Body of a milling tailstock, 300 a year. Datum: sole z = 0, barrel's rear face y = 0, mid-plane x = 0, left negative.

- Quill, 24.99 mm h5, slides along y at z = 110. The ring of its centre withdraws to y = 127.
- M10 dog screw guides it from the left, y = 34.
- M12 feed screw at z = 85 reaches y = 80.6; its 18 mm washer and collar enter 4.1 mm.
- Cross nut, 17.97 x 48 mm, at y = 50, held by an M4 x 30 set screw from above at x = -16.5.
- Two 19.97 mm lock plugs across at y = 93, z = 92, ending at x = 24 and -33.5; a spacer presses on the left one.
- Keys 15.99 mm wide, sunk 5 mm, M6 screws at y = 35 and 111. M14 bolts share their 16 mm table slot.

Foot within 170 x 120 mm, top below z = 128. The point, at y = 183, takes 1,000 N. The lock lifts the quill with up to 9 kN. Lifted by hand; oiled daily.

The shape is a foot, a flared pedestal and a barrel in one piece, so I sand cast it in grey iron. The mould parts at x = 0, with 1.2 degrees of draft on the foot and 4 on the pedestal. A core 70 mm high hollows the pedestal and saves about 1.1 kg.

The foot is 153 x 106 mm. Open bolt slots at its ends have 30 mm wide machined seats, leaving 16.5 mm of iron under the nuts. The barrel ends at y = 126, 1 mm short of the centre's ring.

The top is milled flat at z = 125. That leaves only 2.5 mm over the bore, where the lock presses, so this place needs a load test. The nut's hole keeps 3.5 mm of iron below the bore.

On the left a boss carries the lock plug out to x = -33. The plug stands 0.5 mm proud, so the spacer presses on it and not on the iron. A 2 mm hole from the top oils the quill.

The model, in build123d:

```python
"""Body."""

from math import radians, tan
from build123d import *

CENTRE_H, BORE = 110, 25  # for a head of 110 centre height; the sole is ground to match it
BASE_L, BASE_W, BASE_H, BASE_MID = 153, 106, 19, 73
BASE_CORNER, BASE_EDGE, DRAFT, BLEND = 9, 2.5, 1.2, 3
BARREL_D, BARREL_L, TOP_Z = 52, 126, CENTRE_H + 15
NOSE_ANGLE, NOSE_L, NOSE_BLEND = 20, 17, 12
FLARE = [(48.5, 18), (33, 55), (23, CENTRE_H)]  # half width and height of the pedestal's side
PED_REAR, PED_FRONT, PED_FRONT_TOP = 26, 122, 109
PED_DRAFT, PED_CORNER, NECK_BLEND = 4, 7, 6
BOSS_D, BOSS_X = 27, 33
OIL_D, OIL_MOUTH, OIL_Y = 2, 3.5, 48
SLOT_W, SLOT_PITCH, SEAT_D, SEAT_Z = 16, 126, 30, 16.5  # for the M14 bolts of a T-slot 16, DIN 650, and an open spanner
CHIN_D = 26  # covers the feed screw under the barrel
CORE_FOOT, CORE_TOP, CORE_H, CORE_R = (66, 54), (26, 50), 70, 10  # hollow in the pedestal
KEY_W = 16
KEY_SUNK = 5
KEY_PITCH = 76
KEY_SCREW = 6
KEY_TAP_L = 15
KEY_DRILL_L = 19
GUIDE = 10
GUIDE_Y = 34
FEED_DROP = 25
FEED_HOLE = 13
FEED_HOLE_L = 81
COLLAR_L = 3
COLLAR_ROOM = 19
NUT_Y, NUT_PIN, NUT_PIN_X = 50, 4, -16.5
NUT_BORE = 18
NUT_TAP_L = 8
SHIM_T = 1
LOCK_Y = 93
LOCK_DROP = 18
LOCK_BORE = 20
TAP_DRILL = {4: 3.3, 6: 5, 8: 6.8, 10: 8.5, 12: 10.2}
CLEAR = {4: 4.3, 6: 6.6, 8: 8.4, 10: 10.5}
FEED_Z, LOCK_Z = CENTRE_H - FEED_DROP, CENTRE_H - LOCK_DROP
KEY_YS = [BASE_MID + side * KEY_PITCH / 2 for side in (-1, 1)]
UP = (Align.CENTER, Align.CENTER, Align.MIN)
DOWN = (Align.CENTER, Align.CENTER, Align.MAX)


def casting(stock=0):
    """The body's outside, with stock on the faces that are milled. The mould parts at x = 0."""
    with BuildPart() as pedestal:
        with BuildSketch(Plane.YZ):
            Polygon((PED_REAR, BASE_H / 2), (PED_FRONT, BASE_H / 2), (PED_FRONT_TOP, CENTRE_H), (PED_REAR, CENTRE_H), align=None)
        extrude(amount=BASE_W / 2)
        draft(pedestal.faces().filter_by(Plane.YZ, reverse=True), Plane.YZ, PED_DRAFT)
        with BuildSketch(Plane.XZ):
            side = Edge.make_three_point_arc(*FLARE)
            with Locations(Location(side.arc_center)):
                Circle(side.radius)
        extrude(amount=-BASE_L, mode=Mode.SUBTRACT)
        fillet(pedestal.edges().filter_by(GeomType.ELLIPSE), PED_CORNER)
    with BuildPart() as barrel:
        with BuildSketch(Plane.YZ * Pos(0, CENTRE_H)) as outline:
            Polygon((-stock, 0), (BARREL_L + stock, 0), (BARREL_L + stock, BARREL_D / 2 - (NOSE_L + stock) * tan(radians(NOSE_ANGLE))),
                    (BARREL_L - NOSE_L, BARREL_D / 2), (-stock, BARREL_D / 2), align=None)
            fillet(outline.vertices().group_by(Axis.Y)[-1].sort_by(Axis.X)[-1], NOSE_BLEND)
        revolve(axis=Axis((0, 0, CENTRE_H), (0, 1, 0)), revolution_arc=180)
    with BuildPart() as part:
        with BuildSketch(Plane.YZ):
            with Locations((BASE_MID, BASE_H)):
                Rectangle(BASE_L, 2 * BASE_H, align=(Align.CENTER, Align.MAX))
        extrude(amount=BASE_W / 2)
        draft(part.faces().filter_by(Plane.YZ, reverse=True), Plane.YZ, DRAFT)
        fillet(part.faces().sort_by(Axis.X)[-1].edges().sort_by(SortBy.LENGTH)[:2], BASE_CORNER)
        fillet(part.faces().sort_by(Axis.Z)[-1].edges().sort_by(Axis.X)[1:], BASE_EDGE)
        add(pedestal)
        fillet([e for e in part.edges(Select.NEW) if e.center().X > 1], BLEND)
        add(barrel)
        fillet([e for e in part.edges(Select.NEW) if e.center().X > 1], NECK_BLEND)
        mirror(about=Plane.YZ)
        with BuildSketch(Plane.XZ.offset(stock)):
            with Locations((0, FEED_Z)):
                Circle(CHIN_D / 2)
        extrude(amount=-NUT_Y)
        fillet([e for e in part.edges(Select.NEW) if e.center().Y > 1], BLEND)
        with BuildSketch(Plane.YZ.offset(-BOSS_X - stock)):
            with Locations((LOCK_Y, LOCK_Z)):
                Circle(BOSS_D / 2 - stock * tan(radians(DRAFT)))
        extrude(amount=BOSS_X / 2 + stock, taper=-DRAFT)
        fillet(part.edges(Select.NEW), BLEND)
        split(bisect_by=Plane.XY.offset(-stock))
        split(bisect_by=Plane.XY.offset(TOP_Z + stock), keep=Keep.BOTTOM)
    return part.part


def hollow():
    """The cored room in the pedestal."""
    with BuildPart() as part:
        for z, size in ((0, CORE_FOOT), (CORE_H, CORE_TOP)):
            with BuildSketch(Pos(0, BASE_MID, z)):
                RectangleRounded(*size, CORE_R)
        loft(ruled=True)
        fillet(part.edges().group_by(Axis.Z)[-1], CORE_R / 2)
    return part.part


with BuildPart() as part:
    add(casting())
    add(hollow(), mode=Mode.SUBTRACT)
    with Locations((0, BASE_MID)):  # key groove
        Box(KEY_W, SLOT_PITCH, KEY_SUNK, align=UP, mode=Mode.SUBTRACT)
    for z, width in ((0, SLOT_W), (SEAT_Z, SEAT_D)):  # bolt slots and their seats
        with BuildSketch(Plane.XY.offset(z)):
            with Locations([(0, BASE_MID + side * (SLOT_PITCH + SEAT_D) / 2) for side in (-1, 1)]):
                SlotCenterToCenter(SEAT_D, width, rotation=90)
        extrude(amount=BASE_H, mode=Mode.SUBTRACT)
    with Locations([(0, y, KEY_SUNK) for y in KEY_YS]):
        Cylinder(KEY_SCREW / 2, KEY_TAP_L, align=UP, mode=Mode.SUBTRACT)
        Cylinder(TAP_DRILL[KEY_SCREW] / 2, KEY_DRILL_L, align=UP, mode=Mode.SUBTRACT)
    with Locations(Plane.XZ * Pos(0, CENTRE_H)):
        Hole(BORE / 2)
    with Locations(Plane.XZ * Pos(0, FEED_Z)):
        CounterBoreHole(FEED_HOLE / 2, COLLAR_ROOM / 2, SHIM_T + COLLAR_L + 1, FEED_HOLE_L)
    with Locations(Plane.YZ):
        with Locations((NUT_Y, FEED_Z)):
            Hole(NUT_BORE / 2)
        with Locations((LOCK_Y, LOCK_Z)):
            Hole(LOCK_BORE / 2)
        with Locations((GUIDE_Y, CENTRE_H)):
            Cylinder(GUIDE / 2, BARREL_D, align=DOWN, mode=Mode.SUBTRACT)
    with Locations((NUT_PIN_X, NUT_Y, TOP_Z)):
        CounterBoreHole(NUT_PIN / 2, CLEAR[NUT_PIN] / 2, TOP_Z - FEED_Z - NUT_BORE / 2 - NUT_TAP_L, TOP_Z - FEED_Z)
    with Locations((0, OIL_Y, TOP_Z)):
        CounterSinkHole(OIL_D / 2, OIL_MOUTH / 2, TOP_Z - CENTRE_H, 90)

result = part.part
```
